Our show robot has plain, blade-like hands that visitors will touch. Each is a sandwich: two frames, 4 mm thick each, between two outer skins. You design the skin, 80 a year, and the frames will follow your outline.

Measure from the wrist. The hand must reach at least 200 mm beyond it. Behind it, a tang enters a socket 24 mm wide, 40 mm deep and 12.6 mm across the sandwich. An M3 bolt crosses the tang 20 mm behind the wrist, on its middle line. Its T-nut has a flange 13 mm in diameter and 1 mm thick, which lies on the outside of one frame. The nut may be on either side.

A blocked fingertip sees 3.8 N in the plane of the blade, or 4.6 N across it. Every gram out here loads a shoulder servo that is close to its limit.

Weight at the end of the arm decides the material. Cedar is lighter than plywood, and a 2 mm sheet is easy to laser-cut. Two skins and two frames make 12 mm, which leaves 0.6 mm in the socket.

The blade is 220 mm long with curved edges and a blunt tip. Its three outer corners are rounded to 3 mm because people touch them. The laser leaves the edges round its outer face square, and there cedar can splinter, so they are sanded to a radius of about 0.5 mm once the blade is glued. The skin itself is cut flat: the two skins of a hand turn opposite faces outward, and a rounding cut beforehand would put one of them in the glue joint.

The tang is 23.8 mm wide and 39.5 mm long, with chamfered corners to lead it in. The blade is 28 mm wide at the wrist, so a 2.1 mm shoulder on each side stops it at the socket.

A 13.4 mm hole takes the T-nut's flange, which then lies 1 mm below the surface and can't catch in the socket. Both skins have the hole, so one shape does for either side.

The fingertip load across the blade is the worse one. It gives 4.6 × 220 = 1,010 N mm at the wrist, less than 2 MPa in the whole sandwich. Cedar bears about 50 MPa along the grain but only about 1.5 MPa across it, so skins and frames must be cut with the grain along the blade.

The model, in FreeCAD:

```python
"""Hand skin. Its hole takes the flange of the T-nut."""

import math
import FreeCAD as App
import Part
from FreeCAD import Vector

PLY = 3  # the forearm's plywood, not this skin's cedar: set it to the measured sheet before cutting, as eight layers make the socket's width
PLAY = 0.2  # of the tang in its socket; the flange has twice this in its hole
TANG_L = 40
TANG_SLICES = 3
HAND_BOLT = 20
T_NUT_FLANGE = 13
HAND_L = 220
HAND_SKIN = 2
HAND_ROUND = 3
HAND_FRONT = [(0, 14), (90, 18), (174, 32)]  # the blade's outline from the side
HAND_BACK = [(HAND_L, -2), (120, -25), (0, -14)]
HAND_TIP = (HAND_L, 6)


def corners(shape, *places):
    return [e for e in shape.Edges
            if any(math.dist((e.CenterOfMass.x, e.CenterOfMass.y), p) < 0.01 for p in places)]


TANG_DEPTH = 2 * (TANG_SLICES + 1) * PLY


def blade():
    """An exchangeable end piece: x from the wrist down, y forward."""
    front = [Vector(*p) for p in HAND_FRONT]
    back = [Vector(*p) for p in HAND_BACK]
    tip = Vector(*HAND_TIP)
    return Part.Face(Part.Wire([
        Part.Arc(*front).toShape(),
        Part.LineSegment(front[-1], tip).toShape(),
        Part.LineSegment(tip, back[0]).toShape(),
        Part.Arc(*back).toShape(),
        Part.LineSegment(back[-1], front[0]).toShape(),
    ]))


def hand(hole, thickness):
    up = Vector(0, 0, thickness)
    body = blade().extrude(up)
    body = body.makeFillet(HAND_ROUND, corners(body, HAND_FRONT[-1], HAND_TIP, HAND_BACK[0]))

    x = 0.5 - TANG_L
    y = (TANG_DEPTH - PLAY) / 2
    chamfer = 1
    outline = [
        Vector(0, -y),
        Vector(0, y),
        Vector(x + chamfer, y),
        Vector(x, y - chamfer),
        Vector(x, chamfer - y),
        Vector(x + chamfer, -y),
    ]
    tang = Part.Face(Part.makePolygon(outline + outline[:1])).extrude(up)

    bore = Part.makeCylinder(hole / 2, thickness + 2, Vector(-HAND_BOLT, 0, -1))
    return body.fuse(tang).removeSplitter().cut(bore)


thickness = HAND_SKIN  # cut flat, for either side; the blade's outer edges are sanded to a radius of about 0.5 once it is glued

result = hand(T_NUT_FLANGE + 2 * PLAY, thickness)
Part.show(result)
```
